- Carries a motor's magnet ring on the end of a ball screw and passes its torque to the screw.
- Datum: the face of the screw's bearing. Distances run from there toward the screw's free end.
- Bearing inner ring: bore 10, shoulder Ø15. It must be clamped through this part.
- Screw journal Ø10, ending at 34.3 mm. M10 × 1 thread from 27 mm to the end, for a nut 5 mm high.
- Key 3 × 3 × 16 in the journal, centred at 15 mm, standing 1.2 mm proud.
- Magnet ring: bore Ø26, from 6.5 to 35.5 mm, bonded.
- Standing parts: stay inside Ø18 for the first 3.5 mm.
- Torque 0.75 N m, 1.17 N m peak, at 3,600 rpm.
- Needed: 4 a year.

The hub has to centre the magnets and also act as the spacer between nut and bearing. It is 29 mm long: 2 mm past the start of the thread, so the nut clamps it and not the thread's run-out, and the nut still fits on the journal.

It is turned from 7075, which keeps the spinning mass low. The bore is reamed to Ø10.02 for a close slide on the journal. The outside is Ø25.96, which leaves a 0.02 mm glue line all round. A Ø29 collar, 1.5 mm thick, sets the magnet ring's place along the screw. Beyond it a Ø15 neck reaches the bearing's inner ring and stays clear of the housing.

The keyway is broached right through. At 1.17 N m the key carries 1.17 / 0.005 = 234 N. Over about 13 × 1.2 mm that is 15 MPa, which is low for 7075.

CAD program (build123d, mm):

```python
"""Rotor hub. The bearing's face is at z = 59, and the screw's free end lies toward -z."""

import math
from build123d import *

PLAY = 0.01  # added to the journal's radius for the bore
BOND = 0.02  # glue line on the radius
SMALL_MOTOR = {"outer": 25, "gap": 17.5, "bore": 13, "stack": 25, "ends": 4, "rim": 1.6}
SMALL_STACK_Z = 25.5
JOURNAL_R = 5
HUB_Z = 30
HUB_KEY = (3, 16)
HUB_KEY_DEPTHS = (1.8, 1.4)
THRUST_Z = (59, 67)
THRUST_R = (7.5, 11, 13)


def outline(points):
    """A face through corners (u, v), or (u, v, radius) where they are rounded."""
    face = Face(Wire.make_polygon([Vector(*p[:2]) for p in points]))
    for u, v, radius in (p for p in points if len(p) > 2 and p[2]):
        face = face.fillet_2d(radius, [face.vertices().sort_by_distance((u, v, 0))[0]])
    return face if face.normal_at().Z > 0 else -face


def panel(u, v, radius=0):
    """A rectangle between two values of u and two of v."""
    return outline([(u[0], v[0], radius), (u[1], v[0], radius), (u[1], v[1], radius), (u[0], v[1], radius)])


def chamfered(profile):
    """The corners of a turned profile; (r, z, c) is a corner with a chamfer of c."""
    points = []
    for k, (r, z, *c) in enumerate(profile):
        for other in (profile[k - 1], profile[(k + 1) % len(profile)]) if c else [None]:
            share = c[0] / math.hypot(other[0] - r, other[1] - z) if other else 0
            points.append((r + share * (other[0] - r), z + share * (other[1] - z)) if other else (r, z))
    return points


def half_section(profile):
    return Plane.XZ * outline(chamfered(profile))


def level(z):
    return Plane.XY.offset(z)


ROTOR_END = SMALL_STACK_Z + SMALL_MOTOR["stack"] + 2
ROTOR_HUB = [(JOURNAL_R + PLAY, HUB_Z, 0.3), (SMALL_MOTOR["bore"] - BOND, HUB_Z, 0.5), (SMALL_MOTOR["bore"] - BOND, ROTOR_END), (14.5, ROTOR_END), (14.5, ROTOR_END + 1.5), (THRUST_R[0], ROTOR_END + 1.5),
             (THRUST_R[0], THRUST_Z[0]), (JOURNAL_R + PLAY, THRUST_Z[0])]
HUB_KEYWAY = (HUB_KEY[0], JOURNAL_R + HUB_KEY_DEPTHS[1])

with BuildPart() as hub:
    revolve(half_section(ROTOR_HUB), Axis.Z)
    extrude(level(HUB_Z) * panel((0, HUB_KEYWAY[1]), (-HUB_KEYWAY[0] / 2, HUB_KEYWAY[0] / 2)), amount=THRUST_Z[0] - HUB_Z, mode=Mode.SUBTRACT)

result = hub.part
```
